The cradle holds a stereo camera on top of a mast that swings with a robot arm. The camera weighs 1.3 kg and measures 270 × 64 × 82 mm, with its long edges rounded to 18 mm. Each end has three M5 threads on a 48 mm circle. Its long axis lies level, 58 mm above the mast's top, and it looks 40° away from straight down. The mast's top is 64 mm across, with two M6 threads at 18 mm either side of the centre, along the camera. A converter of 70 × 32 × 20 mm hangs beside the mast, 75 mm from its centre, on two M4 screws 56 mm apart. Dry indoor air; 200 a year.

The camera has threads only in its ends, so the cradle is a U: one strip of 5 mm 5052 sheet, laser-cut and bent up at both ends. This alloy takes the 8 mm inner radius cold, and the part adds little weight at the top of the mast.

The legs stand 270 mm apart inside and widen from 56 mm to round ears of 94 mm, centred on the camera's axis. The three holes in each ear are turned by 40°, which fixes the view without an adjustment that could slip. Each ear also has a 28 mm hole in its middle.

Tilted, the rounded camera reaches 45 mm below its axis. The floor's top lies 53 mm below, so 8 mm remains for the heads of the M6 screws. The converter hangs underneath on two 4.5 mm holes.

CAD program (CadQuery, mm):

```python
"""Camera cradle."""

import math
import cadquery as cq

CLEAR = {3: 3.4, 4: 4.5, 5: 5.5, 6: 6.6, 8: 9, 10: 11, 12: 13.5}
HEAD_PITCH = 36
CAMERA, CAMERA_Z, CAMERA_TILT, EAR_D, EAR_CIRCLE, CRADLE_T = (270, 64, 82), 58, 40, 94, 48, 5
CONVERTER_X = 75
WIDTH = 56


def polar(r, degrees):
    return r * math.cos(math.radians(degrees)), r * math.sin(math.radians(degrees))


HEAD_SCREWS = [(-HEAD_PITCH / 2, 0), (HEAD_PITCH / 2, 0)]

# Three in each end of the camera, about its own axis.
CAMERA_SCREWS = [polar(EAR_CIRCLE / 2, CAMERA_TILT + 120 * k) for k in range(3)]

CONVERTER_HOLES = [(CONVERTER_X - 28, 0), (CONVERTER_X + 28, 0)]

t, radius = CRADLE_T, 8
half = CAMERA[0] / 2 - radius
outer = radius + t
s = math.sqrt(0.5)

# Half of the floor, with its bend
floor = (
    cq.Workplane("XZ")
    .lineTo(half, 0)
    .threePointArc((half + outer * s, outer - outer * s), (half + outer, outer))
    .lineTo(half + radius, outer)
    .threePointArc((half + radius * s, outer - radius * s), (half, t))
    .lineTo(0, t)
    .close()
    .extrude(WIDTH / 2, both=True)
)

# Upright ear around the end of the camera
shoulder = CAMERA_Z - math.sqrt((EAR_D / 2) ** 2 - (WIDTH / 2) ** 2)
ear = (
    cq.Workplane("YZ", origin=(CAMERA[0] / 2, 0, 0))
    .moveTo(-WIDTH / 2, outer)
    .lineTo(WIDTH / 2, outer)
    .lineTo(WIDTH / 2, shoulder)
    .threePointArc((0, CAMERA_Z + EAR_D / 2), (-WIDTH / 2, shoulder))
    .close()
    .moveTo(0, CAMERA_Z)
    .circle(14)
    .extrude(t)
)

cradle = floor.union(ear).mirror("YZ", union=True)

camera_holes = (
    cq.Workplane("YZ", origin=(0, 0, CAMERA_Z))
    .pushPoints(CAMERA_SCREWS)
    .circle(CLEAR[5] / 2)
    .extrude(CAMERA[0] / 2 + 2 * t, both=True)
)
head_holes = cq.Workplane("XY").pushPoints(HEAD_SCREWS).circle(CLEAR[6] / 2).extrude(t)
converter_holes = cq.Workplane("XY").pushPoints(CONVERTER_HOLES).circle(CLEAR[4] / 2).extrude(t)

result = cradle.cut(camera_holes).cut(head_holes).cut(converter_holes)
```
